- Job: hold the motor's stator in a robot joint and join the gear end to the rear housing.
- Datum: the plane where the gear's clamped stack lands; distances run rearward.
- Gear stack: 90 mm rims ahead of the datum, ending in a 90.04 mm plate to be pressed in. An O-ring in the plate's rear face, between 75.5 and 78.5 mm, seals on the datum plane. Twelve M3 screws on 84 mm reach 7.2 mm past the datum. A front ring, 93.5 mm outside, ends 9.3 mm ahead of it.
- Stator: steel, 70 mm across, from 4.5 to 24.5 mm. Front windings stay within 64 mm. It must stay tight at 95 °C, and has a keyway for a 2 mm pin at radius 35.3 mm.
- Rear housing: 84 mm spigot, landing at 24.5 mm, 88 mm outside from 28.6 mm. Eight M3 screws on 77 mm and a 2 mm dowel. An O-ring round the spigot, at 26.5 mm, seals in this part's bore.
- Loads: 3.3 kN of pull from each M3 screw of the gear stack; 1.6 Nm from the stator; 250 N sideways, 65.5 mm behind the datum.
- Splashed outside, dry inside.
- 1,000 a year.

The stator must stay centred and tight as the housing warms, and its heat must get out. Aluminium 6061 conducts well and turns easily from tube, and anodising protects the outside.

The stator seat is 69.92 mm, a 0.08 mm shrink fit. Aluminium outgrows steel by about 11 × 10⁻⁶ × 70 × 75 = 0.058 mm at 95 °C, so 0.02 mm of grip remains. A 68 mm ledge stops the stator at 4.5 mm, clear of the windings, and a pin hole beside the seat keys it.

The gear seat is turned to 90.01 mm, 0.03 mm under the plate. The stator is shrunk in first and opens the seat, which takes up part of that press. The 93.5 mm barrel leaves 1.7 mm of wall there and lines up with the front ring. Behind it the outside drops to 88 mm to meet the rear housing.

All screw holes are blind, so none opens a leak path. The front ones are tapped 9 mm deep for 7.2 mm of screw.

The model, in CadQuery:

```python
"""Motor housing. z runs rearward along the axis, and the datum plane is at z = 31."""

import cadquery as cq
from math import cos, radians, sin

CLOSE = 0.01                    # of the gear seat over the stack's 90 mm rims
SHRINK = 0.08                   # of the stator in the housing; 0.02 of it is left at 95 C
EDGE = 0.3
LEAD = 0.5
M3_CORE = 2.5
BARREL_D = 93.5
WAIST_D = 88
BARREL_Z = 22
FLANK_Z = 48
WAIST_Z = 51
SPLIT_Z = 59.5
GEAR_D = 90
BRIM_PCD = 84
BRIM_SCREWS = 12
SHIELD_END_Z = 31
STATOR_D = 70
STACK_Z = 35.5
STACK = 20
STACK_END_Z = STACK_Z + STACK
STATOR_KEY_R, STATOR_KEY_ANGLE = 35.3, 120
STATOR_STOP_D = 68
SPIGOT_D = 84
SPLIT_PCD = 77
SPLIT_SCREWS = 8
TAPPED, DRILLED = 8, 10         # depths of the blind M3 holes
DOWEL_D = 2
DOWEL_L = 6
DOWEL_DEPTH = 4
SPLIT_DOWEL_ANGLE = 202.5


def polar(radius, angle):
    return radius * cos(radians(angle)), radius * sin(radians(angle))


def circle_of(pcd, count, first=0):
    return [polar(pcd / 2, first + 360 * k / count) for k in range(count)]


def contour(corners):
    """Points (radius, z) of a turned contour. A corner is (diameter, z), or (diameter, z, chamfer)."""
    points = []
    for k, (d, z, *broken) in enumerate(corners):
        here = cq.Vector(d / 2, z)
        if not broken:
            points.append((here.x, here.y))
            continue
        for other in (corners[k - 1], corners[(k + 1) % len(corners)]):
            point = here + (cq.Vector(other[0] / 2, other[1]) - here).normalized() * broken[0]
            points.append((point.x, point.y))
    return points


def drill(body, places, d, start, end):
    """Flat-bottomed or through holes along z."""
    holes = (
        cq.Workplane("XY", origin=(0, 0, min(start, end)))
        .pushPoints(places)
        .circle(d / 2)
        .extrude(abs(end - start))
    )
    return body.cut(holes)


def tap_blind(body, places, face, into, d=3, core=M3_CORE, tapped=TAPPED, drilled=DRILLED):
    """Tapped blind holes: the thread at its major diameter, and the core hole that runs on."""
    body = drill(body, places, d, face, face + into * tapped)
    return drill(body, places, core, face, face + into * drilled)


BRIM_HOLES = circle_of(BRIM_PCD, BRIM_SCREWS)
SPLIT_HOLES = circle_of(SPLIT_PCD, SPLIT_SCREWS)
SPLIT_DOWEL = polar(SPLIT_PCD / 2, SPLIT_DOWEL_ANGLE)
STATOR_KEY = polar(STATOR_KEY_R, STATOR_KEY_ANGLE)
GEAR_SEAT_D, STATOR_SEAT_D = GEAR_D + CLOSE, STATOR_D - SHRINK
MOTOR_HOUSING = [(GEAR_SEAT_D, BARREL_Z, LEAD), (BARREL_D, BARREL_Z, EDGE), (BARREL_D, FLANK_Z), (WAIST_D, WAIST_Z),
                 (WAIST_D, SPLIT_Z, LEAD), (SPIGOT_D, SPLIT_Z, LEAD), (SPIGOT_D, STACK_END_Z), (STATOR_SEAT_D, STACK_END_Z, LEAD),
                 (STATOR_SEAT_D, STACK_Z), (STATOR_STOP_D, STACK_Z), (STATOR_STOP_D, SHIELD_END_Z, EDGE), (GEAR_SEAT_D, SHIELD_END_Z)]

part = cq.Workplane("XZ").polyline(contour(MOTOR_HOUSING)).close().revolve(360, (0, 0, 0), (0, 1, 0))
part = tap_blind(part, BRIM_HOLES, SHIELD_END_Z, 1, tapped=TAPPED + 1, drilled=DRILLED + 1)
part = tap_blind(part, SPLIT_HOLES, STACK_END_Z, -1)
part = drill(part, [SPLIT_DOWEL], DOWEL_D, STACK_END_Z, STACK_END_Z - DOWEL_DEPTH)
part = drill(part, [STATOR_KEY], DOWEL_D, STACK_END_Z, STACK_END_Z - DOWEL_L)     # a pin keys the stator, so that its leads meet their opening in the rear housing

result = part
```
